- Lower case of a bench-top PCR cycler, fitted from below round a steel chassis. 2,500 a year.
- Datums: bench, centre plane, chassis rear face. Sizes in mm.
- Chassis: 312 wide, 470 long, underside 21 up. Screw heads stand out 2.2 below it and 2.4 at its sides. Its 15 mm rubber feet sit under the case, 125 either side, 42 and 435 ahead, on M5 screws that run up through the case into the chassis.
- Chassis intake for 93 m³/h: 28 slots of 5 x 80, every 10 from the centre to 130 right, centred 290 and 380 ahead.
- Upper seams: module shell, 330 wide, 186 up, to 338 ahead; shell and front frame, 216 up from 359 to 417 ahead, then falling at 37.5 degrees.
- A separate chin panel, 209 wide, starts 450 ahead.
- Keep open: rear panel, 250 wide from 28 up; finger room in each side, 112 long and 9 deep at the seam, centred 155 ahead.
- Instrument 18.8 kg; ethanol wiping; IEC 61010 fire safety.

The case carries little, so its seams, the air and the mould shape it. PC-ABS V0 answers the fire requirement, and 2,500 a year justify injection moulding. Walls and floor are 3 mm, and the sides lean 1 degree for draft.

The floor's upper face lies 3 mm below the chassis. A 12 mm boss over each foot fills that gap, so tightening a foot does not bend the floor. On an uneven bench two feet may carry everything: 18.8 x 9.81 / 2 = 92 N on 88 mm² of boss, about 1 MPa.

The floor repeats the 28 intake slots. Together they open 11,000 mm², so 93 m³/h enters at 2.3 m/s.

The rear opening is 250 mm wide at its sill, runs out through the top edge and widens upward by 3 degrees a side. The gap for the chin panel widens upward too. Both therefore come out of the mould without slides.

The part in CadQuery (millimetres):

```python
"""Bottom case. z = 0 is the bench and x = 0 the centre plane; the chassis's rear face lies at y = 270, and the front toward -y."""

from math import cos, radians, sin, tan
import cadquery as cq

WALL = 3
SHUT_OFF = 3
HALF = 165
FOOT = 15
SEAM_Z = 186
SHOULDER_Z = 216
CHIN_Y, CHIN_LEAN, CHIN_HALF, CHIN_BACK = -225, 27, 105, -180
REAR = 281
SHOULDER_Y = -97
CORNER = 32
REAR_CORNER = 20
OPENING_HALF, OPENING_Z = 125, 28  # the sill of the opening for the rear panel
GRIP_Y = 115
GRIP_L = 112
GRIP_DOWN = 9
FEET = [(x, y) for x in (-125, 125) for y in (-165, 228)]
INTAKE = [(10 * k, y) for k in range(14) for y in (-110, -20)]
INTAKE_SLOT = (80, 5)
TILT, SCREEN_AT = 37.5, (0, -209, 190)
FRONT = cq.Location(SCREEN_AT, (TILT, 0, 0))
FRAME_DEPTH = 17
CHASSIS_Z = 21


def slope(degrees):
    return tan(radians(degrees))


def outline(half, y0, y1, r0, r1, bow=0, inset=0):
    """A round-cornered outline from y0 to y1, whose front end may bow outward."""
    half, y0, y1 = half - inset, y0 + inset, y1 - inset
    shape = cq.Workplane().moveTo(-half, y0 + bow)
    if bow:
        shape = shape.threePointArc((0, y0), (half, y0 + bow))
    else:
        shape = shape.lineTo(half, y0)
    wire = shape.lineTo(half, y1).lineTo(-half, y1).close().val()
    return (
        cq.Sketch()
        .face(wire)
        .vertices("<Y")
        .fillet(r0 - inset)
        .reset()
        .vertices(">Y")
        .fillet(r1 - inset)
        .reset()
    )


def lofted(*levels):
    """A solid through (z, outline) levels, straight from one to the next."""
    sections = [sketch.moved(cq.Location((0, 0, z))) for z, sketch in levels]
    return cq.Workplane().placeSketch(*sections).loft(ruled=True)


def across(points, x0, x1):
    """A side profile of (y, z) or (y, z, corner radius), drawn from x0 to x1."""
    corners = [p[:2] for p in points]
    side = cq.Sketch().polygon([*corners, corners[0]])
    for y, z, r in (p for p in points if len(p) > 2):
        side = side.vertices(cq.selectors.NearestToPointSelector((y, z, 0))).fillet(r).reset()
    return cq.Workplane("YZ", origin=(x0, 0, 0)).placeSketch(side).extrude(x1 - x0)


def pegs(places, z0, z1, d, draft):
    """Bosses or holes of diameter d at z0, which widen by their draft toward z1."""
    h = abs(z1 - z0)
    peg = cq.Solid.makeCone(d / 2, d / 2 + h * slope(draft), h, cq.Vector(0, 0, z0), cq.Vector(0, 0, z1 - z0))
    return cq.Workplane().pushPoints(places).eachpoint(peg)


def behind_bezel(y, z):
    """Where a point of the front lies in the side view."""
    return tuple((FRONT * cq.Location((0, y, z))).toTuple()[0][1:])


SEAM_V = (SHOULDER_Z - SCREEN_AT[2] + FRAME_DEPTH * cos(radians(TILT))) / sin(radians(TILT))
CASE_SEAM = [
    behind_bezel(-190, -FRAME_DEPTH),
    (*behind_bezel(SEAM_V, -FRAME_DEPTH), 20),
    (SHOULDER_Y + 8, SHOULDER_Z),
    (-68, SEAM_Z, 14),
    (300, SEAM_Z),
]


def case_body(inset=0):
    top = 230
    levels = [
        (
            z,
            outline(
                HALF + (z - SEAM_Z) * slope(1),
                CHIN_Y - (z - FOOT) * slope(CHIN_LEAN) + inset / 8,
                REAR + (z - SEAM_Z) * slope(1),
                CORNER,
                REAR_CORNER,
                3,
                inset,
            ),
        )
        for z in (FOOT + inset, top)
    ]
    return lofted(*levels).faces("<Z").edges().fillet(7 - inset)


def above_case():
    return across([*CASE_SEAM, (300, 300), (CASE_SEAM[0][0], 300)], -200, 200)


def chin_bay():
    """Between the two seams; it widens upward, for draft."""
    return lofted(*[(z, outline(CHIN_HALF + z * slope(0.6), -340, CHIN_BACK, 6, 6)) for z in (0, 150)])


def grip_recess(z, depth):
    ends = [(GRIP_Y + s * (GRIP_L / 2 + 2), z) for s in (-1, 1)]
    floor = [(GRIP_Y + s * GRIP_L / 2, SEAM_Z + depth, 3.5) for s in (-1, 1)]
    return across([ends[0], *floor, ends[1]], -200, 200)


def panel_opening():
    return lofted(
        *[(z, outline(OPENING_HALF + (z - OPENING_Z) * slope(SHUT_OFF), 260, 300, 3, 3)) for z in (OPENING_Z, 200)]
    )


intake = (
    cq.Workplane(origin=(0, 0, FOOT))
    .pushPoints(INTAKE)
    .slot2D(*INTAKE_SLOT, angle=90)
    .extrude(WALL)
)

case = (
    case_body()
    .cut(case_body(WALL))
    .cut(above_case())
    .cut(chin_bay())
    .cut(panel_opening())
    .cut(grip_recess(SEAM_Z + 1, -GRIP_DOWN))
    .union(pegs(FEET, CHASSIS_Z, FOOT + 2, 12, 2))
    .cut(pegs(FEET, FOOT, CHASSIS_Z, 5.5, 1))
    .cut(intake)
)

result = case
```
